- Joins a bendable arm to the side of a tin can. To the eye it is a white bottle cap of about 28 mm.
- Datum: on the arm's axis, 36.5 mm from the can's axis; outward is positive.
- Can: 73 mm diameter, 0.18 mm wall, 10 mm hole. Beads run round it, 0.6 mm deep at 4 mm pitch, one of them 0.2 mm above the axis.
- Inside, from −4.5 mm, a cross-tube with a 10 mm bore, flat 4 mm above centre. Each arm may use 32 mm of it.
- Arm tube: 20 mm outside, 14.1 mm bore, starting at +4.5 mm.
- A 2 mm soft wire runs along the axis from the cross-tube into the arm. It must not bend tighter than 40 mm radius.
- Posing load: 520 N·mm in any direction.
- 100 a year, assembled with epoxy.

A real bottle cap has nothing to hold an arm with, so I print cap, stem and spigot as one piece in white PA12. A mould would not pay at 100 a year.

The stem is 9.7 mm with a flat, and runs 14 mm into the cross-tube. Taking only the 8.7 mm circle that fits inside its D section, 520 N·mm gives 8 MPa.

The back carries a 20 mm saddle cut to the can's curve and its beads. It spreads the glue and stops the cap from sliding up or down. On the front, a 16 mm boss gives the tube a square seat, and a spigot of 13.8 × 10 mm goes inside it, with 0.3 mm for glue.

The wire's 2.4 mm hole flares at 40 mm radius through boss and spigot, so the wire curves over a former and has no edge to kink on. The 24 ribs, the seal ring and the thread rings are there for looks.

The model, in build123d:

```python
"""Shoulder cap. Its back is on z = 0, with the saddle and the stem behind it; x points down the can.

z = 0 lies at +0.5 mm from the brief's datum. The yoke is the cross-tube, and the conduit is the arm tube.
"""

from math import radians, sqrt, tan
from build123d import *

tin = 0.18  # gauge
seam_h = 3
torso_d = 73
torso_h = 109
bead_count, bead_pitch, bead_depth, first_bead = 17, 4, 0.7, 22
foot_h = 9
foot_dish = 0.8
leg_h = 40
glue_play, lead_in = 0.3, 0.5  # on the diameter of each glued spigot, and the chamfer that starts it
ankle_z = foot_h - foot_dish
hip_z = ankle_z + leg_h
torso_z = hip_z - seam_h
shoulder_z = 123
tube_bore = 14.1
boss_d, boss_t = 16, 3
spigot_l, trumpet_r = 10, 40  # the spigot's bore flares, so that the wire bends over this radius and can't kink
wire_hole_d = 2.4
saddle_d, saddle_t = 20, 0.5  # beds a shoulder cap on the can and in its beads
socket_d, socket_flat, stem_l = 10, 4, 19  # a shoulder cap's stem passes the can's wall into the yoke
cap_wall, cap_edge, seal_h, seal_wall, thread_h = 1, 0.8, 2.5, 0.8, 0.6
shoulder_cap_d, shoulder_cap_h, shoulder_facets, shoulder_seal_d = 28.5, 11, 24, 22
cap_rib_d = 0.8
BASE = (Align.CENTER, Align.CENTER, Align.MIN)
TOP = (Align.CENTER, Align.CENTER, Align.MAX)


def rounded(corners):
    """Lines and arcs through corners, each a point and the radius there."""
    points = [Vector(point) for point, _ in corners]
    edges, at = [], points[0]
    for before, here, after, (_, radius) in zip(points, points[1:], points[2:], corners[1:]):
        way_in, way_out = (here - before).normalized(), (after - here).normalized()
        back = radius * tan(radians(way_in.get_angle(way_out)) / 2)
        start, end = here - way_in * back, here + way_out * back
        if (start - at).length > 1e-5:
            edges.append(Edge.make_line(at, start))
        edges.append(Edge.make_tangent_arc(start, way_in, end))
        at = end
    return edges + [Edge.make_line(at, points[-1])]


def sheet_face(line, shift):
    """One face of a sheet whose middle runs through line (r, z, radius); it lies by shift to the left of the run."""
    points = [Vector(r, z) for r, z, _ in line]
    ways = [(b - a).normalized() for a, b in zip(points, points[1:])]
    corners = []
    for point, (_, _, radius), a, b in zip(points, line, ways[:1] + ways, ways + ways[-1:]):
        mitre = Vector(-a.Y - b.Y, a.X + b.X) / (1 + a.dot(b))
        corners.append((point + mitre * shift, radius - shift if a.cross(b).Z > 0 else radius + shift))
    return rounded(corners)


def filled_section(line, shift, level):
    """All between one face of a round sheet, the axis and the height level, in the XZ plane."""
    face = sheet_face(line, shift)
    first, last = face[0] @ 0, face[-1] @ 1
    frame = Wire.make_polygon([last, (last.X, level), (0, level), (0, first.Y), first], close=False)
    return Plane.XZ * Face(Wire(face + frame.edges()))


def bead_line(wall, beads):
    """Middle of a wall through its beads, from the top one down."""
    heights = [first_bead + k * bead_pitch for k in reversed(range(beads))]
    return [(wall - depth, z + step * bead_pitch, 1.5) for z in heights for depth, step in ((0, 0.4), (bead_depth, 0), (0, -0.4))]


def socket_section(play=0):
    """The yoke's bore, or with play a shoulder cap's stem; the flat, toward -x, keys the one to the other."""
    with BuildSketch(mode=Mode.PRIVATE) as section:
        Circle((socket_d - play) / 2)
        with Locations((play / 2 - socket_flat, 0)):
            Rectangle(socket_d, socket_d, align=(Align.MAX, Align.CENTER), mode=Mode.SUBTRACT)
    return section.sketch


shoulder_r = torso_d / 2 + saddle_t


def spigot(seat_l=0):
    """The boss on z = 0 that a conduit bears on, and the spigot that it is glued over; past seat_l the wire's bore flares toward the conduit."""
    r, bore, top = (tube_bore - glue_play) / 2, wire_hole_d / 2, boss_t + spigot_l
    mouth = bore + trumpet_r - sqrt(trumpet_r**2 - (top - seat_l) ** 2)
    with BuildPart() as part:
        with BuildSketch(Plane.XZ):
            with BuildLine():
                if seat_l:
                    Line((bore, seat_l), (bore, 0))
                Polyline((bore, 0), (boss_d / 2, 0), (boss_d / 2, boss_t), (r, boss_t), (r, top - lead_in), (r - lead_in, top),
                         (mouth + lead_in, top))
                flare = TangentArc((bore, seat_l), (mouth, top), tangent=(0, 1), mode=Mode.PRIVATE).edge().trim(0, 1 - lead_in / (top - seat_l))
                add(flare)
                Line(flare @ 1, (mouth + lead_in, top))
            make_face()
        revolve(axis=Axis.Z)
    return part.part


def bottle_cap(diameter, height, seal_d):
    """Closed top on z = 0, with a plug seal, two thread beads and a hole for the arm wire."""
    bore = diameter / 2 - cap_wall
    with BuildPart() as cap:
        Cylinder(diameter / 2, height, align=BASE)
        fillet(cap.edges().sort_by(Axis.Z)[0], cap_edge)
        with BuildSketch(Plane.XY.offset(cap_wall)):
            Circle(bore)
        extrude(amount=height, mode=Mode.SUBTRACT)
        with BuildSketch(Plane.XZ):
            with Locations((seal_d / 2, cap_wall)):
                Rectangle(seal_wall, seal_h, align=(Align.MAX, Align.MIN))
            for z in (height - 2.5, height - 5.5):  # the thread's turns as rings
                Polygon((bore, z + 0.9), (bore - thread_h, z + 0.4), (bore - thread_h, z - 0.4), (bore, z - 0.9), align=None)
        revolve(axis=Axis.Z)
        Hole(wire_hole_d / 2)
    return cap.part


skirt, wall = shoulder_cap_d - cap_rib_d * 0.75, (torso_d - tin) / 2
stem, plug = socket_section(glue_play), spigot()
can_axis = Plane((shoulder_z - torso_z, 0, -shoulder_r), x_dir=(0, 0, -1), z_dir=(-1, 0, 0))
with BuildPart() as can:
    revolve(filled_section([(wall, torso_h, 0), *bead_line(wall, bead_count), (wall, seam_h, 0)], tin / 2, 0), Axis.Z)
with BuildPart() as cap:
    Cylinder(saddle_d / 2, stem_l, align=TOP)
    add(can_axis * can.part, mode=Mode.SUBTRACT)
    with BuildSketch():
        add(stem)
    extrude(amount=-stem_l)
    chamfer(cap.faces().sort_by(Axis.Z)[0].edges(), lead_in)
    with Locations(Plane((0, 0, -stem_l), z_dir=(0, 0, -1))):
        Hole(wire_hole_d / 2)
    with Locations((0, 0, cap_wall)):
        add(plug)
    add(bottle_cap(skirt, shoulder_cap_h, shoulder_seal_d))
    with BuildSketch(Plane.XY.offset(cap_edge)):
        with PolarLocations((shoulder_cap_d - cap_rib_d) / 2, shoulder_facets):
            Circle(cap_rib_d / 2)
    extrude(amount=shoulder_cap_h - cap_edge - cap_wall)
    with BuildSketch(Plane.XY.offset(shoulder_cap_h)):
        Circle(shoulder_cap_d / 2 + 0.1)
        Circle(skirt / 2 - cap_wall, mode=Mode.SUBTRACT)
    extrude(amount=-cap_wall)

result = cap.part
```
